A drone's 5.8 kg battery rides on a sheet tray that slides in from the tail between two guides; this is the left one. Measure from the axis of the 14 mm rail it rests on, x outboard and y toward the tail from the rail's middle. The tray is 2 mm thick, its underside runs at z = 13 and its edge at x = 13.7. Ears on the tray, reaching x = 17, must stop at y = 113. M4 screws go down through the rail at y = -72, -31, 31 and 88, and the tray passes over them. A sprung M6 locking plunger with a 6 mm thread and a 3 mm pin stands at x = 10.5, y = 106. Users push the tray in half blind, with gloves, in dirt. One per drone, 300 a year.

The section is the same along almost the whole length, so I extrude it in 6063. Turned end for end, the same profile also gives the opposite guide, so one die does for both.

A 14 mm hollow underneath seats it on the rail. Above, a groove 2.6 mm high holds the 2 mm tray with 0.6 mm of play, and 0.8 mm is left at its edge. The lip over the groove is 6 mm thick because the plunger's thread is that long. The M4 screws are countersunk 0.2 mm below the bed, so the tray can't catch on them.

The wall and lip end at y = 113, and the tray's ears land on that face. Behind it the bed runs on for 18 mm as a 20 degree ramp, and the lip's mouth is flared by 3 mm. A tray that arrives low is lifted into the groove. The ramp's thin outer part is cut away, so no knife edge remains.

The model, in build123d:

```python
"""Left guide."""

import math
from build123d import *

CLEAR = {3: 3.4, 4: 4.5}
SUNK_HEAD, SUNK_BELOW = 8.96, 0.2  # ISO 10642 M4
CLAMP_FILLET = 3.2
RACK_D = 14
RAIL_X = 85
GUIDE_FRONT, GUIDE_REAR, GUIDE_BOLTS_Y = -90, 113, (-72, 88)
GUIDE_IN, GUIDE_OUT, GUIDE_FOOT, GUIDE_BED, GUIDE_LIP_IN, GUIDE_TOP, GUIDE_WALL = -6, 17, 5, 13, 5, 21.6, 2.5
RAMP_L, RAMP_ANGLE, RAMP_SHELF_L, RAMP_NOTCH, LIP_FLARE = 18, 20, 8, (8, 6), 3  # lead-in from the rail up to the bed; notch: wide, long
TRAY_PLAY = 0.6
TRAY_T = 2
RING_PIN_X = 95.5
RING_PIN_Y = 106
HOOK_Y = 27
HOOK_WEB = 8
GUIDE_ROOF = GUIDE_BED + TRAY_T + TRAY_PLAY
HOOK_SCREW_Y = HOOK_Y + HOOK_WEB / 2
RAMP_END, RAMP_SLOPE = GUIDE_REAR + RAMP_L, math.tan(math.radians(RAMP_ANGLE))


def bore(at, along, d, depth, mode=Mode.SUBTRACT):
    """A flat-bottomed hole in the piece that is being built."""
    add(Solid.make_cylinder(d / 2, depth, Plane(at, z_dir=along)), mode=mode)


def outline(points, plane=Plane.XY):
    with BuildSketch(plane, mode=Mode.PRIVATE) as sketch:
        with BuildLine():
            Polyline(*points, close=True)
        make_face()
    return sketch.sketch


def span(u0, u1, v0, v1):
    """A rectangle by its edges."""
    return Face(Wire.make_polygon([(min(u0, u1), min(v0, v1)), (max(u0, u1), min(v0, v1)), (max(u0, u1), max(v0, v1)), (min(u0, u1), max(v0, v1))]))


def guide_section():
    """Round the rail's axis; +x is outboard."""
    with BuildSketch(mode=Mode.PRIVATE) as section:
        add(outline([(GUIDE_IN, GUIDE_FOOT), (-GUIDE_IN, GUIDE_FOOT), (-GUIDE_IN, GUIDE_BED - 4), (GUIDE_OUT, GUIDE_BED - 4), (GUIDE_OUT, GUIDE_TOP), (GUIDE_LIP_IN, GUIDE_TOP), (GUIDE_LIP_IN, GUIDE_ROOF),
                     (GUIDE_OUT - GUIDE_WALL, GUIDE_ROOF), (GUIDE_OUT - GUIDE_WALL, GUIDE_BED), (GUIDE_IN, GUIDE_BED)]))
        Circle(RACK_D / 2, mode=Mode.SUBTRACT)
    return section.sketch


side = 1

section = guide_section() if side > 0 else guide_section().mirror(Plane.YZ)
with BuildPart() as part:
    extrude(Plane.XZ.offset(-GUIDE_FRONT) * section, amount=RAMP_END - GUIDE_FRONT, dir=(0, 1, 0))
    mouth = [(GUIDE_REAR, GUIDE_BED), (RAMP_END, GUIDE_BED - RAMP_L * RAMP_SLOPE), (RAMP_END, GUIDE_TOP), (GUIDE_REAR, GUIDE_TOP),
             (GUIDE_REAR, GUIDE_ROOF + LIP_FLARE), (GUIDE_REAR - LIP_FLARE, GUIDE_ROOF), (GUIDE_REAR, GUIDE_ROOF)]
    extrude(outline(mouth, Plane.YZ), amount=GUIDE_OUT, both=True, mode=Mode.SUBTRACT)  # ramp and flared lip
    with BuildSketch():  # where the ramp would run out to a knife edge
        add(span(-side * GUIDE_IN, side * 2 * GUIDE_OUT, GUIDE_REAR + RAMP_SHELF_L, RAMP_END + RAMP_L))
        fillet(vertices(), CLAMP_FILLET)
        with Locations((0, RAMP_END)):
            SlotOverall(2 * RAMP_NOTCH[1], RAMP_NOTCH[0], rotation=90)
    extrude(amount=GUIDE_TOP, mode=Mode.SUBTRACT)
    with Locations(*[(0, y, GUIDE_BED) for y in (HOOK_SCREW_Y, -HOOK_SCREW_Y, *GUIDE_BOLTS_Y)]):
        CounterSinkHole(CLEAR[4] / 2, SUNK_HEAD / 2 + SUNK_BELOW, counter_sink_angle=90)
    bore((side * (RING_PIN_X - RAIL_X), RING_PIN_Y, GUIDE_TOP), (0, 0, -1), 6, GUIDE_TOP)

result = part.part
```
